A strapped battery must not slide on, or be dented by, the top plate of a small aircraft. The pack is 41 mm wide and weighs 340 g; measured aft from the aircraft's centre it lies from y -41 to 66. Four button screw heads, 5.7 mm across and 1.65 high, stand on the plate at x ±22.6, y ±33.9, partly under the pack's edges. Strap slots begin at x ±33 between y -14 and 27, and a cover begins 1.5 mm ahead of the pack. Packs are changed many times a day in sun and dust. 200 aircraft a year need one each.

Grip and a soft seat call for rubber, and outdoors EPDM lasts. The pad is cut by laser from flat sheet and glued to the plate.

The pack's edges overhang the screw heads by about 0.7 mm, and the heads are 1.65 mm high. The pad is 2 mm thick, so the pack's underside lies 0.35 mm above their tops.

The heads also set the outline. Beyond y ±29 the pad is 36 mm wide and passes inside the heads with 1.8 mm to spare. Between them it widens to as much as 60 mm, short of the strap slots. Its length of 104 mm ends 1 mm inside the pack in front and 2 mm behind, so neither end sticks out to be peeled up when packs are changed.

CAD program (build123d, mm):

```python
"""Battery pad."""

from build123d import *

PAD_T = 2
PACK_FRONT = -41
PACK_REAR = 66
UP = (0, 0, 1)


def outline(corners, plane=Plane.XY):
    """A flat shape through corners (x, y) or (x, y, radius)."""
    with BuildSketch() as sketch:
        Polygon(*[corner[:2] for corner in corners], align=None)
        for x, y, radius in (corner for corner in corners if len(corner) == 3):
            fillet(sketch.vertices().sort_by_distance((x, y, 0))[0], radius)
    return plane * sketch.sketch


def both_sides(half):
    return half + [(-x, *rest) for x, *rest in reversed(half)]


with BuildPart() as pad:
    extrude(outline(both_sides([(18, PACK_FRONT + 1, 2), (18, -29, 2), (25, -29, 2), (30, 0, 20), (30, 29, 2), (18, 29, 2), (18, PACK_REAR - 2, 2)])), PAD_T, dir=UP)

result = pad.part
```
